- Job: close the rear of a robot's elbow housing, over a motor and a moving wiring loop.
- Datum: elbow axis on the middle plane; x forward, z up.
- The housing's rear face is at x −52. It is a bevelled square, 112 mm wide, from z −62 to 82.
- M4 threads there: y ±40 at z −36, and y ±44 at z 52.
- A foam seal between, held to 1 mm.
- Inside: a 40 mm square motor reaching x −74, centred at y −10, z −27; a wiring bundle of 16 mm above it.
- Outside: the cover swings with the forearm between fork faces at y ±64, past a rounded crotch 115 mm from the elbow axis.
- On the left (y positive) it also passes a stop lug, which stands out of the fork face to y 57, some 58 to 85 mm from the elbow axis.
- IP40, indoors, removable for service.
- 600 a year.

The crotch sets the shape. A square box deep enough for the motor would bring its corners too near it, so the top and rear follow a curve about the elbow axis. The furthest point is about 102 mm from that axis, leaving 13 mm to the crotch. The sides stay within y ±56, 8 mm from each fork face but only 1 mm from the stop lug on the left, so nothing may stand out from that side. The gate is on the right.

ABS V0 is injection moulded with a 2.5 mm wall. The dome narrows all the way from rim to crown, so it leaves a plain two-plate tool without slides.

Four wells bring the screw seats down to 8 mm above the rim, which allows short M4 × 16 screws. The tube below each well reaches 1 mm past the rim to bare metal and fixes the seal's thickness. Where the wells join the inside of the wall, a small radius eases the corner.

The model, in CadQuery:

```python
"""Elbow cover, standing on its rim at z = 0 with the crown up.

x is the brief's -y, y is its z, and z points to the rear from the level of the rim, which lies at the brief's x -53 once fitted.
"""

import math
import cadquery as cq

DRAFT = 1.2  # degrees, of the cast housing, whose slope the dome's top and bottom carry on
GASKET = 1
COVER_WALL = 2.5
GATE_WIDE, GATE_HIGH = 7, 2  # flat land on a cover's rim where the gate is cut off
ELBOW_REAR = 52
ELBOW_HALF = 56
DOME_ROWS = [
    (-99, 42, -16, 8, 5, 6, 6), (-96, 48, -32, 24, 9, 12, 10), (-90, 52, -47, 41, 13, 17, 12), (-82, 54, -55, 55, 15, 20, 12),
    (-72, 55, -58.5, 67, 17, 22, 10), (-62, 55.5, -60.5, 76, 18, 23, 9), (-52, 56, -62, 82, 18, 24, 8)]
DOME_SCREWS, DOME_SEAT = [(-40, -36), (40, -36), (-44, 52), (44, 52)], 8
SCREW, CLEARANCE = 4, 4.5


def even(rows, count):
    """Rows at even steps, on curves that pass through the given ones and never overshoot them."""
    steps = [math.hypot(b[0] - a[0], max(abs(v - u) for u, v in zip(a[1:4], b[1:4]))) for a, b in zip(rows, rows[1:])]
    rates = [[(v - u) / h for u, v in zip(a, b)] for a, b, h in zip(rows, rows[1:], steps)]
    slopes = [rates[0], *([2 * p * q / (p + q) if p * q > 0 else 0 for p, q in zip(a, b)] for a, b in zip(rates, rates[1:])), rates[-1]]
    out = []
    for i in range(count):
        s, k = i * sum(steps) / (count - 1), 0
        while k < len(steps) - 1 and s > steps[k]:
            s, k = s - steps[k], k + 1
        t, h = s / steps[k], steps[k]
        out.append([(1 + 2 * t) * (1 - t) ** 2 * a + t * (1 - t) ** 2 * h * p + t * t * (3 - 2 * t) * b + t * t * (t - 1) * h * q
                    for a, b, p, q in zip(rows[k], rows[k + 1], slopes[k], slopes[k + 1])])
    return out


def octagon(x, half, bottom, top, across, down, r):
    """A section of the dome: a bevelled square whose top and bottom fall away from the middle plane, as the housing's do."""
    fall = (half - across) * math.tan(math.radians(1.5 * DRAFT))
    side = [(half - across, bottom + fall), (half, bottom + down), (half, top - down), (half - across, top - fall)]
    points = [cq.Vector(*p) for p in [(0, bottom), *side, (0, top), *((-u, v) for u, v in side[::-1])]]
    section = cq.Workplane("XY", origin=(0, 0, -x - ELBOW_REAR)).moveTo(0, bottom)
    for before, corner, after in zip(points, points[1:], points[2:] + points[:1]):
        if corner.x == 0:
            section = section.lineTo(corner.x, corner.y)
            continue
        back, on = (before - corner).normalized(), (after - corner).normalized()
        reach = r / math.tan(back.getAngle(on) / 2)
        start, end = corner + back * reach, corner + on * reach
        section = section.lineTo(start.x, start.y).tangentArcPoint((end.x, end.y), relative=False)
    return section.close().val()


def dome_rows(wall):
    """The dome's rows, moved inward square to its curve about the elbow axis."""
    radius = -DOME_ROWS[0][0]
    rows = [(x * (1 - wall / radius), half - wall * min(1, 0.4 + (x + radius) / 15), bottom + wall * min(1, (bottom / 60) ** 2),
             top * (1 - wall / radius), across - 0.4 * wall, down - 0.4 * wall, r - 0.6 * wall) for x, half, bottom, top, across, down, r in DOME_ROWS]
    return rows


def dome(wall):
    return cq.Workplane(obj=cq.Solid.makeLoft([octagon(*row) for row in even(dome_rows(wall), 12)]))


def spun(points):
    """The solids that a half section (radius, z) sweeps round the axis of each screw."""
    solid = cq.Workplane("XZ").polyline(points).close().revolve(360, (0, 0), (0, 1)).val()
    return cq.Workplane("XY").pushPoints(DOME_SCREWS).eachpoint(lambda spot: solid.moved(spot))


# A well for each screw's head. The tube under it reaches through the gasket and stands on the metal.
well, hole, lean = SCREW + 0.4, CLEARANCE / 2, math.tan(math.radians(1.5))
tube, step = hole + COVER_WALL - 0.5, DOME_SEAT - COVER_WALL
outer = well + COVER_WALL - 0.5

wells = spun([(0, DOME_SEAT), (well, DOME_SEAT), (well + 60 * lean, DOME_SEAT + 60), (0, DOME_SEAT + 60)])
bosses = spun([(0, -2), (tube - 2 * lean, -2), (tube + step * lean, step), (outer, step), (outer + 60 * lean, step + 60), (0, step + 60)])
feet = spun([(0, -GASKET), (tube - GASKET * lean, -GASKET), (tube, 0), (0, 0)])
holes = spun([(0, -2), (hole + (DOME_SEAT + 3) * lean, -2), (hole, DOME_SEAT + 1), (0, DOME_SEAT + 1)])

gate = cq.Workplane("XY", origin=(ELBOW_HALF - 0.75, 10, 0)).box(1.5, GATE_WIDE, GATE_HIGH, centered=(True, True, False))

# The room inside, rounded where the wells join the inside of the wall
room = dome(COVER_WALL).cut(bosses)
room = room.faces("%CONE").edges("%BSPLINE").fillet(COVER_WALL / 4)

result = dome(0).union(gate).cut(wells).cut(room).union(feet).cut(holes)
```
